The rotor of a small motor drives a planetary stage of ratio 6.5 through this sun gear, with 2 N·m at peak and up to 3,800 rpm. Its three planets have 27 teeth of module 0.5, 20°, shifted by −0.3, at 9.75 mm from the axis, inside a fixed ring of 66 teeth; measured forwards from the end face of the rotor's hub, they are 7 mm wide and start at 1 mm, and the next carrier's face stands at 8.3 mm. The hub is aluminium, only 7.98 mm across because a bearing sits on it, can be bored and broached to 7.4 mm deep, and must turn the gear without play. The yearly need is 1,500, and tooth flanks can't be ground.

A ratio of 6.5 with a 66-tooth ring gives 66 / 5.5 = 12 teeth. So few teeth would be undercut, and a shift of +0.3 prevents it and matches the planets' −0.3.

The small hub has no room for a key or a screw. The teeth therefore run on over the whole 14.9 mm length, and on the rear 7 mm their tips are ground down to 6.01 mm. This part is pressed into a broached hole as a spline. It bears on twelve flanks at about 25 MPa, which aluminium stands, and still leaves nearly 1 mm of hub wall.

Each planet takes 2 / (3 × 0.003) = 222 N at a tooth of module 0.5. Each sun tooth meets a planet about 2.5 times a turn, so the sun is 16MnCr5, hobbed in one pass and case-hardened. The gear part is 7.3 mm across the tips and ends 0.4 mm short of the carrier's face.

The part in build123d (millimetres):

```python
"""First sun. Z points forwards, and the end face of the rotor's hub stands at Z = 30.4."""

import math
from build123d import *

BODY_D = 79
LEAD_IN = 0.3
BEARING_PRESS = 0.01
MODULE_1 = 0.5
SUN_1 = 12
SHIFT = 0.3
THINNING = 0.015
SUN_1_Z = (30.4, 38.3)
SPLINE_1_D = 6
SPLINE_1_START = 23.4


def polar(r, angle):
    return r * math.cos(math.radians(angle)), r * math.sin(math.radians(angle))


def chamfered(points):
    """The corners of a closed half section; a third number on a corner is its chamfer."""
    out = []
    for k, (r, z, *c) in enumerate(points):
        for other in (points[k - 1], points[(k + 1) % len(points)]) if c else ():
            share = c[0] / math.dist((r, z), other[:2])
            out.append((r + (other[0] - r) * share, z + (other[1] - z) * share))
        if not c:
            out.append((r, z))
    return out


def half_section(points):
    with BuildSketch(Plane.XZ) as section:
        with BuildLine():
            Polyline(*chamfered(points), close=True)
        make_face()
    return section.sketch


def prism(sketch, start, end, mode=Mode.ADD):
    extrude(sketch.moved(Pos(0, 0, min(start, end))), amount=abs(end - start), dir=(0, 0, 1), mode=mode)


def tip_d(module, teeth, shift=0):
    return module * (teeth + 2 + 2 * shift)


def toothed(module, teeth, shift, thinning, inner, outer, first=0):
    """Involute teeth of 20 degrees between two radii; the first tooth stands at the angle first."""
    pressure, pitch_r = math.radians(20), module * teeth / 2
    base_r = pitch_r * math.cos(pressure)
    involute = lambda a: math.tan(a) - a
    thick = module * (math.pi / 2 + 2 * shift * math.tan(pressure)) - thinning
    half = lambda r: math.degrees(thick / 2 / pitch_r + involute(pressure) - involute(math.acos(min(base_r / r, 1))))
    foot = max(inner, base_r)
    radii = (foot, 0.55 * foot + 0.45 * outer, outer)
    edges = []
    for k in range(teeth):
        at, gap = first + 360 * k / teeth, 360 / teeth
        flank = lambda side: [polar(r, at + side * half(r)) for r in radii][::-side]
        edges += [Edge.make_line(polar(inner, at - half(foot)), flank(-1)[0])] if foot > inner else []
        edges.append(Edge.make_three_point_arc(*flank(-1)))
        edges.append(Edge.make_three_point_arc(flank(-1)[-1], polar(outer, at), flank(1)[0]))
        edges.append(Edge.make_three_point_arc(*flank(1)))
        edges += [Edge.make_line(flank(1)[-1], polar(inner, at + half(foot)))] if foot > inner else []
        edges.append(Edge.make_three_point_arc(*(polar(inner, at + a) for a in (half(foot), gap / 2, gap - half(foot)))))
    with BuildSketch() as outline:
        add(Face(Wire(edges)))
    return outline.sketch


def spur(module, teeth, shift=0, thinning=THINNING, tip=None):
    return toothed(module, teeth, shift, thinning, module * (teeth / 2 - 1.25 + shift), (tip or tip_d(module, teeth, shift)) / 2)


SPLINE_1_TIP = SPLINE_1_D + BEARING_PRESS
SUN_1_PROFILE = [(0, SPLINE_1_START), (SPLINE_1_TIP / 2, SPLINE_1_START, LEAD_IN), (SPLINE_1_TIP / 2, SUN_1_Z[0]),
                 (tip_d(MODULE_1, SUN_1, SHIFT) / 2, SUN_1_Z[0]), (tip_d(MODULE_1, SUN_1, SHIFT) / 2, SUN_1_Z[1], LEAD_IN), (0, SUN_1_Z[1])]


def cut_teeth(outline, start, end):
    """Takes the gaps between the teeth out of a blank."""
    with BuildSketch() as gaps:
        Circle(BODY_D / 2)
        add(outline, mode=Mode.SUBTRACT)
    prism(gaps.sketch, start, end, Mode.SUBTRACT)


with BuildPart() as sun:
    revolve(half_section(SUN_1_PROFILE), Axis.Z)
    cut_teeth(spur(MODULE_1, SUN_1, SHIFT), SPLINE_1_START, SUN_1_Z[1])

result = sun.part
```
